Two of these pieces lie face to face on each end of a toy gear motor's output shaft and form the crank that drives a leg. The shaft is 5.4 mm across and 3.7 mm over two flats, and stalls at 0.04 N m; a 2.3 mm tapping screw, with a 4 mm shoulder that seats on the outer piece, sits 6 mm from the axis and is the leg's pivot, with the two sides half a turn apart. Plates stand 12 mm from the axis in front and behind, pupils push the pieces on by hand, and 80,000 are needed a year.

With a shaft that has flats, the hole itself can carry the torque, so no set screw is needed. I laser-cut the disc from 2 mm plywood with a hole 5.5 mm round and 3.55 mm over its flats, 0.15 mm tighter than the shaft. Gripping along the whole flat would make it hard to push on, so a 4.2 mm circle relieves the middle and leaves about 0.85 mm at each end of each flat.

If one pair takes the full stall, 40 N mm over a 3.1 mm arm gives 13 N on 0.85 × 4 mm, or about 4 MPa.

Two 1.8 mm pilots lie opposite each other at 6 mm. Whichever way round a disc goes on, its holes line up with its partner's, and the builder picks opposite ones for the two sides. The pair gives the screw 4 mm of wood. At 23 mm across, the disc clears the plates by 0.5 mm.

The model, in build123d:

```python
"""Crank disc. Two are pushed onto the TT shaft's flats (5.4 x 3.7) by a flat face, flush with its end, with glue between them. The two sides use opposite pilot holes."""

from build123d import *

PLY = 2
PILOT_D = 1.8
SHAFT_D = 5.4
SHAFT_FLATS = 3.7
DISC_D, CRANK_R = 23, 6
DISC_BORE, DISC_FLATS, DISC_RELIEF_D = SHAFT_D + 0.1, SHAFT_FLATS - 0.15, 4.2


def flatted(diameter, flats):
    """A circle with two flats that face along y."""
    with BuildSketch() as sketch:
        Circle(diameter / 2)
        Rectangle(diameter + 1, flats, mode=Mode.INTERSECT)
    return sketch.sketch


with BuildPart() as crank:
    with BuildSketch():
        Circle(DISC_D / 2)
        add(flatted(DISC_BORE, DISC_FLATS), mode=Mode.SUBTRACT)
        Circle(DISC_RELIEF_D / 2, mode=Mode.SUBTRACT)
        with GridLocations(0, 2 * CRANK_R, 1, 2):
            Circle(PILOT_D / 2, mode=Mode.SUBTRACT)
    extrude(amount=PLY)

result = crank.part
```
